A robot's electronics sit under a screwed hatch that must keep out dripping water. The seal lies on a flat steel ledge, 237 mm wide between two tubes, with 3 mm between ledge and hatch once the screws are tight. Measured from the hatch's centre, its seam runs at x = ±114 and y = ±213. The ledge is open over x = ±96, from y = -189 to 30 above the electronics, and again from 52 to 91 and from 125 to 202. Posts of 5.4 mm diameter rise from it at (0, -198), (±104, -98), (±104, 2), (±104, 102), (0, 100) and (0, 116). The hatch is opened often for service, and the seal should stay in place. 300 a year.

A soft seal has to fill the 3 mm gap without bowing a thin hatch. I choose soft EPDM foam, 4.5 mm thick, which the posts let close by a third. It is self-adhesive, so it stays on the ledge when the hatch is lifted.

The frame is 237 × 444 mm, which carries it 9 mm past the seam at the ends and 4.5 mm at the sides. A 22 mm strip crosses it behind the electronics opening and closes a complete ring round that opening. The rear window runs from y = 52 to 202 and leaves the ledge's middle bar bare, so the two posts there stand free. The other seven pass through 6 mm holes.

Laser cutting from sheet needs no die, which suits 300 a year.

CAD program (OpenSCAD, mm):

```openscad
// Hatch gasket. As cut. It lies under the hatch's seam, and closes round the opening over the electrics.
// The hatch's centre is at x = 0, y = 100, and the ledge's top at z = 0.

$fn = 96;

SIDES = [1, -1];  // left, right
HATCH_FRONT = -113;
HATCH_REAR = 313;
DECK_END_Y = [-522, 516];
DECK_SCREWS = [[0, DECK_END_Y[0]], [0, DECK_END_Y[1]], [0, -132], [0, 329], [0, 435], [97, 435], [-97, 435]];
HATCH_SCREWS = [[0, 216], [0, -98], [0, 200], for (s = SIDES, y = [2, 102, 202]) [s * 104, y]];
RAIL_X = 131;
TUBE = 25;
TOP_CROSS_L = 2 * RAIL_X - TUBE;
LEDGE_OPEN_X = 96;
LEDGE_OPENINGS = [[-89, 130], [152, 191], [225, 302], [338, 426]];
DECK_POST_D = 5.4;
GASKET_T = 4.5;
GASKET_LAP = 9;
LEDGE_SCREWS = concat(HATCH_SCREWS, [for (i = [2 : len(DECK_SCREWS) - 1]) DECK_SCREWS[i]]);

module rounded_rectangle(size, r) {
    offset(r = r)
        square([size[0] - 2 * r, size[1] - 2 * r], center = true);
}

// A flat frame between the two tubes, with a hole at each post that it covers.
module ledge_frame(front, rear, openings, hole, t) {
    linear_extrude(height = t)
        difference() {
            translate([0, (front + rear) / 2])
                square([TOP_CROSS_L, rear - front], center = true);
            for (o = openings)
                translate([0, (o[0] + o[1]) / 2])
                    rounded_rectangle([2 * LEDGE_OPEN_X, o[1] - o[0]], 10);
            for (p = LEDGE_SCREWS)
                translate(p)
                    circle(d = hole);
        }
}

hull_opening = LEDGE_OPENINGS[0];
second = LEDGE_OPENINGS[1];
third = LEDGE_OPENINGS[2];

ledge_frame(HATCH_FRONT - GASKET_LAP, HATCH_REAR + GASKET_LAP, [hull_opening, [second[0], third[1]]], DECK_POST_D + 0.6, GASKET_T);
```
